One part is to hold the loose electrical units in the rear bay of a drone and damp their vibration. Datum: board stack centre, x left, y aft, z = 0 on the lower plate. The deck is at z = 25.

- Posts, 5 mm: (±14.6, 31.2), (±12.5, 95).
- Video transmitter: four M3 screws on a 30.5 mm square about (0, 63.5), into the plate.
- Under it, on the plate: a receiver, 12 x 19 x 3.5 mm at (0, 63), with leads above it.
- Battery plug: 8 mm thick, 15.6 mm high, lying along x at y = 38.8 from x = -1 to its mouth at -22. A rim 1 mm thick stands 0.8 mm proud at x = -9 to -10. It takes 40 N each way and goes in from above.
- Capacitor: 10 mm across, lying on the plate at x = 4.5, y 25 to 45. Its two 1.6 mm wires leave its aft end and run forward along its right side, below z = 5, with the receiver's four 0.65 mm leads.
- Dipole antenna: 3.2 x 30 mm, along x at y = 111, fitted with its lead on.
- 3,000 a year.

Gripping and damping four different units suits a soft material, so the tray is one TPU moulding.

Its frame is 8 mm high. That leaves 4.5 mm above the receiver for leads. Two side rails are joined by a bar at the tail. They slip over the posts with 0.1 mm of play, and the transmitter's screws pass through them into the plate.

The plug's holder rises to 20.5 mm. Its slot is 0.4 mm narrower than the plug, and a groove takes the rim. The rim bears on about 12 mm of height at each side and along the bottom, roughly 27 mm², so 40 N presses with 1.5 MPa. How far the soft holder leans is still to be tested.

Two jaws, one on the plug's holder and one on the opposite rail, reach over the capacitor and grip it by 0.2 mm a side. Behind the frame a tongue carries an open channel with a 2.5 mm mouth, into which the 3.2 mm dipole snaps from above.

CAD program (CadQuery, mm):

```python
"""Video tray. The frame that carries the transmitter above the receiver. Its front holds the battery plug and the capacitor, its tongue the receiver's antenna.

The solid stands on z = 0, the top of the lower plate (the clamp plate). ARM_Z, CLAMP_Z, BAY_Z, HOLDER_TOP, PLUG_SEAT_Z and the height in PLUG_AT count from the drone's feet; the plate's top is 13.5 mm above them."""

import math
import cadquery as cq

PLATE_T = 2.5
ARM_T = 6
ARM_Z = 5
CLAMP_Z = ARM_Z + ARM_T
BAY_Z = CLAMP_Z + PLATE_T
M3_CLEAR = 3.2
STACK_PITCH = 30.5  # the 30.5 x 30.5 flight stack standard
STACK = STACK_PITCH / 2
MID_POST, TAIL_POST = (14.6, 31.2), (12.5, 95)
VIDEO_Y = 63.5
VIDEO_BOLTS = [(STACK, VIDEO_Y - STACK), (STACK, VIDEO_Y + STACK)]
POST_D = 5
DRAFT, SHUT_OFF = 1, 4  # faces along which the mould's halves meet lean more
SOFT_GRIP = 0.2  # a side, where TPU grips
SOFT_PLAY = 0.1
TRAY_H = 8
TRAY_EDGE = [(8.5, 96.5, 1), (8.5, 90.5, 2), (16, 89, 1), (16, 84.5, 1), (11, 82.5, 2), (11, 75, 2), (15.8, 72.5, 1), (15.8, 54.5, 1), (11, 52, 2), (11, 44.5, 2), (16.3, 42.5, 1),
             (16.3, 37.5, 1), (10, 35.5, 2), (10, 26.6, 3), (19.4, 26.6, 3), (19.7, 51, 3), (18.3, 54.5, 3), (18.3, 72, 3), (19.7, 75.5, 3), (19.7, 88, 4), (16.5, 99.5, 3)]
POST_SLIP = POST_D + SOFT_PLAY
TONGUE_W, TONGUE_NECK, TONGUE_T, TONGUE_Y = 28, 22, 3, 111
LUG_D = 6.5
DIPOLE_SEAT, DIPOLE_MOUTH, DIPOLE_FLARE = 3, 2.5, 15  # an open channel: the dipole snaps in from above with its lead on
HOLDER_EDGE = [(-19.3, 26.8, 3), (-10.1, 26.8, 3), (-10.1, 31.8, 1), (-6, 31.8, 1), (-6, 46.2, 1), (-11.4, 46.2, 1), (-13.5, 44.4, 1), (-19.3, 44.4, 1)]  # the battery plug's holder
HOLDER_TOP, HOLDER_SILL = 34, 2.5
JAW_Y, JAW_L, JAW_CORE_X, JAW_CORE_D = 40.5, 11, 14, 5  # two jaws keep the capacitor on the clamp plate
CAN_D = 10
CAN_X = 4.5
PLUG_W = 15.6
PLUG_T = 8
PLUG_SHEATH = 8
PLUG_RIM = 0.8
PLUG_RIM_T = 1
PLUG_SEAT_Z = BAY_Z + TRAY_H + 0.5
PLUG_AT = (-1, 38.8, PLUG_SEAT_Z + PLUG_W / 2)  # fixed in the tray by its rim, under the deck; the pack plugs in from the right, midway between the propeller discs
ON_FLOOR = (True, True, False)


def outline(corners):
    """A closed wire in the XY plane from corners (x, y, radius), each rounded by a tangent arc."""
    spots = [cq.Vector(*c[:2]) for c in corners]
    ways = [((spots[k - 1] - p).normalized(), (spots[(k + 1) % len(spots)] - p).normalized()) for k, p in enumerate(spots)]
    halves = [a.getAngle(b) / 2 for a, b in ways]
    legs = [c[2] / math.tan(h) for c, h in zip(corners, halves)]
    room = [min(1, ((p - spots[k - 1]).Length - 0.05) / max(legs[k] + legs[k - 1], 1e-6)) for k, p in enumerate(spots)]
    legs = [leg * min(room[k], room[(k + 1) % len(spots)]) for k, leg in enumerate(legs)]
    start = spots[-1] + ways[-1][1] * legs[-1]
    wire = cq.Workplane("XY").moveTo(start.x, start.y)
    for p, (back, on), leg, half in zip(spots, ways, legs, halves):
        a, b = p + back * leg, p + on * leg
        crown = p + (back + on).normalized() * (leg * (1 - math.sin(half)) / math.cos(half))
        wire = wire.lineTo(a.x, a.y).threePointArc((crown.x, crown.y), (b.x, b.y))
    return wire.close()


def right(corners):
    return [(-c[0], *c[1:]) for c in corners]


def both(spots):
    return [*spots, *right(spots)]


def whole(half):
    """The corners of an outline that is symmetric about x = 0."""
    return [*half, *right(half)[::-1]]


def drafted(x0, x1, y0, y1, height, draft=DRAFT):
    """A block that narrows as it rises from z = 0."""
    return cq.Workplane("XY", origin=((x0 + x1) / 2, (y0 + y1) / 2, 0)).rect(x1 - x0, y1 - y0).extrude(height, taper=draft)


def jaw_block():
    """The bridge across the tray from which the capacitor's two jaws are left."""
    return drafted(max(x for x, _, _ in HOLDER_EDGE) - 1, -HOLDER_EDGE[0][0] - 1, JAW_Y - JAW_L / 2, JAW_Y + JAW_L / 2, TRAY_H, SHUT_OFF)


def can_room():
    """The arch over the capacitor, and beside it the way for its wires; both are open below."""
    radius, way = CAN_D / 2 - SOFT_GRIP, max(x for x, _, _ in HOLDER_EDGE) + 0.5
    lean = CAN_D / 2 * math.tan(math.radians(2 * DRAFT))
    return (
        cq.Workplane("XZ", origin=(0, JAW_Y, 0))
        .moveTo(way - lean, 0)
        .lineTo(CAN_X + radius + lean, 0)
        .lineTo(CAN_X + radius, CAN_D / 2)
        .threePointArc((CAN_X, CAN_D / 2 + radius), (CAN_X - radius, CAN_D / 2))
        .lineTo(way, CAN_D / 2)
        .close()
        .extrude(JAW_L / 2 + 0.5, both=True)
    )


back, outer, inner = TRAY_EDGE[-1][1], HOLDER_EDGE[0][0], max(x for x, _, _ in HOLDER_EDGE)
plug_x, plug_y, _ = PLUG_AT
seat, rim_x = PLUG_SEAT_Z - BAY_Z, plug_x - PLUG_SHEATH - PLUG_RIM_T / 2

edge = outline(whole(TRAY_EDGE)).val()
top = edge.offset2D(-TRAY_H * math.tan(math.radians(DRAFT)))[0].translate(cq.Vector(0, 0, TRAY_H))
tray = cq.Workplane(obj=cq.Solid.makeLoft([edge, top], True))
tray = tray.union(jaw_block())
tray = tray.union(outline(HOLDER_EDGE).extrude(HOLDER_TOP - BAY_Z, taper=DRAFT / 2))
tray = tray.cut(can_room())
tray = tray.cut(cq.Workplane("XY", origin=(JAW_CORE_X, JAW_Y, 0)).circle(JAW_CORE_D / 2).extrude(TRAY_H - HOLDER_SILL, taper=DRAFT))

# the battery plug, its rim and the opening under it
tray = tray.cut(cq.Workplane("XY", origin=(outer, plug_y, seat)).box(2 * (plug_x - outer), PLUG_T - 2 * SOFT_GRIP, PLUG_W, centered=ON_FLOOR))
tray = tray.cut(
    cq.Workplane("XY", origin=(rim_x, plug_y, seat - PLUG_RIM - SOFT_PLAY))
    .box(PLUG_RIM_T + 2 * SOFT_PLAY, PLUG_T + 2 * PLUG_RIM, PLUG_W, centered=ON_FLOOR)
)
tray = tray.cut(drafted(outer + HOLDER_SILL, inner - HOLDER_SILL, plug_y - PLUG_T / 2 + 1, plug_y + PLUG_T / 2 - 1, seat - HOLDER_SILL))

# the tongue, with the lug across its end
tray = tray.union(drafted(-TONGUE_NECK / 2, TONGUE_NECK / 2, back - 1, TONGUE_Y, TONGUE_T))
lug = (
    cq.Workplane("YZ", origin=(0, TONGUE_Y, 0))
    .moveTo(-LUG_D / 2, 0)
    .lineTo(LUG_D / 2, 0)
    .lineTo(LUG_D / 2, LUG_D / 2)
    .threePointArc((0, LUG_D), (-LUG_D / 2, LUG_D / 2))
    .close()
    .extrude(TONGUE_W / 2, both=True)
)
tray = tray.union(lug)

# the dipole's channel
mouth_z = math.sqrt(DIPOLE_SEAT ** 2 - DIPOLE_MOUTH ** 2) / 2
flare = DIPOLE_MOUTH / 2 + LUG_D / 2 * math.tan(math.radians(DIPOLE_FLARE))
channel = (
    cq.Workplane("YZ", origin=(0, TONGUE_Y, LUG_D / 2))
    .moveTo(-DIPOLE_MOUTH / 2, mouth_z)
    .threePointArc((0, -DIPOLE_SEAT / 2), (DIPOLE_MOUTH / 2, mouth_z))
    .lineTo(flare, mouth_z + LUG_D / 2)
    .lineTo(-flare, mouth_z + LUG_D / 2)
    .close()
    .extrude(TONGUE_W / 2, both=True)
)
tray = tray.cut(channel)

tray = tray.cut(cq.Workplane("XY").pushPoints(both([MID_POST, TAIL_POST])).circle(POST_SLIP / 2).extrude(HOLDER_TOP))
tray = tray.cut(cq.Workplane("XY").pushPoints(both(VIDEO_BOLTS)).circle(M3_CLEAR / 2).extrude(HOLDER_TOP))

result = tray
```
